This arm carries one road wheel of a 3.4 kg tracked model and lets it rise 12 mm. We need 120 a year, without moulds.

Datum: the pivot axis, and the outer face of the pivot pin's 7.5 mm collar.
- Pin: 4.92 mm diameter, 15.6 mm long from the collar to a retaining screw.
- Wheel axis: 28 mm from the pivot. A 4 mm shoulder screw (M3 thread, 7 mm) has its shoulder from 4.3 to 39.3 mm outboard. It needs a 4 x 6 mm threaded insert. The wheel's hub starts at 15.6 mm.
- Spring: round the pivot, 10.4 mm inside. Its 1.6 mm leg points outboard, 6.5 mm from the axis, opposite the wheel. Torque 38 to 304 N mm.
- Spring cup on the tub: 18 mm outside, ends at 5.8 mm.
- Droop stop: a radial face, 9.4 to 12.5 mm from the axis, reaching out to 9.8 mm. At full droop it lies 167 degrees round from the arm, measured upward.
- Bump stop: a 4 mm wide foot, inboard of 5.8 mm. At full bump its underside is 5.5 mm above the wheel axis.

Grit and hard landings are normal.

The arm needs two parallel bores, a spring anchor and two stops, at 120 a year with no mould. Sintered PA12 gives all of that in one piece. Pivot, wheel and spring holes are then reamed in a jig, because as-printed bores would let the wheel lean.

The plate is 9 mm thick. Behind it a 9.4 mm hub, 6 mm long, reaches into the coil, so the pin is guided over 15 mm with 0.3 mm of end play each side. The hub leaves 0.5 mm all round inside the spring, which tightens as it winds.

At the wheel end an 11 mm boss reaches 8 mm inboard. It holds the insert and also passes under the bump foot, so a landing goes into the tub there and not through the pivot alone. A tail of 12.5 mm radius, 26 degrees wide, meets the droop stop. The spring's leg sits in a 1.7 mm hole with a wide lead-in, as it is found blind during assembly.

The part in CadQuery (millimetres):

```python
"""Swing arm. z = 0 is the back of its plate. The pivot's hub reaches into the spring, and the wheel's boss under the bump stop."""

import math
import cadquery as cq


def sind(angle):
    return math.sin(math.radians(angle))


def cosd(angle):
    return math.cos(math.radians(angle))


def polar(start, length, angle):
    return start[0] + length * cosd(angle), start[1] + length * sind(angle)


SHOULDER_D = 4
ARM_L = 28
ARM_T = 9
ARM_HUB = 6
ARM_BOSS_R = 5.5
ARM_BOSS_L = 8
CUP_R = 9
SLEEVE_D = 9.4
TAIL_R = 12.5
TAIL_HALF = 13
AXLE_D = 5
SPRING_D = 1.6
SPRING_R = 6
SPRING_BEND = 2.5
LEG_HOLE = SPRING_D + 0.1
LEG_R = math.hypot(SPRING_R, SPRING_BEND)

flank_line = 90 - math.degrees(math.asin((CUP_R - ARM_BOSS_R) / ARM_L))
arm = (
    cq.Workplane("XY")
    .moveTo(*polar((0, 0), CUP_R, -flank_line))
    .lineTo(*polar((ARM_L, 0), ARM_BOSS_R, -flank_line))
    .threePointArc((ARM_L + ARM_BOSS_R, 0), polar((ARM_L, 0), ARM_BOSS_R, flank_line))
    .lineTo(*polar((0, 0), CUP_R, flank_line))
    .threePointArc((0, CUP_R), polar((0, 0), CUP_R, 180 - TAIL_HALF))
    .lineTo(*polar((0, 0), TAIL_R, 180 - TAIL_HALF))
    .threePointArc((-TAIL_R, 0), polar((0, 0), TAIL_R, 180 + TAIL_HALF))
    .lineTo(*polar((0, 0), CUP_R, 180 + TAIL_HALF))
    .threePointArc((0, -CUP_R), polar((0, 0), CUP_R, -flank_line))
    .close()
    .extrude(ARM_T)
)
arm = arm.union(cq.Workplane("XY").circle(SLEEVE_D / 2).extrude(-ARM_HUB))
arm = arm.union(cq.Workplane("XY").center(ARM_L, 0).circle(ARM_BOSS_R).extrude(-ARM_BOSS_L))
for x, d in ((0, AXLE_D), (ARM_L, SHOULDER_D)):
    arm = arm.faces(">Z").workplane(origin=(x, 0, ARM_T)).hole(d)
arm = arm.edges("%CIRCLE").filter(lambda edge: edge.radius() < AXLE_D / 2 + 0.01).chamfer(0.3)

# the hole for the spring's leg, led in from the back
leg_plane = cq.Workplane(cq.Plane(origin=(-LEG_R, 0, 0), xDir=(1, 0, 0), normal=(0, 0, -1)))
arm = arm.copyWorkplane(leg_plane).cskHole(LEG_HOLE, LEG_HOLE + 2 * 0.6, 90)

result = arm
```
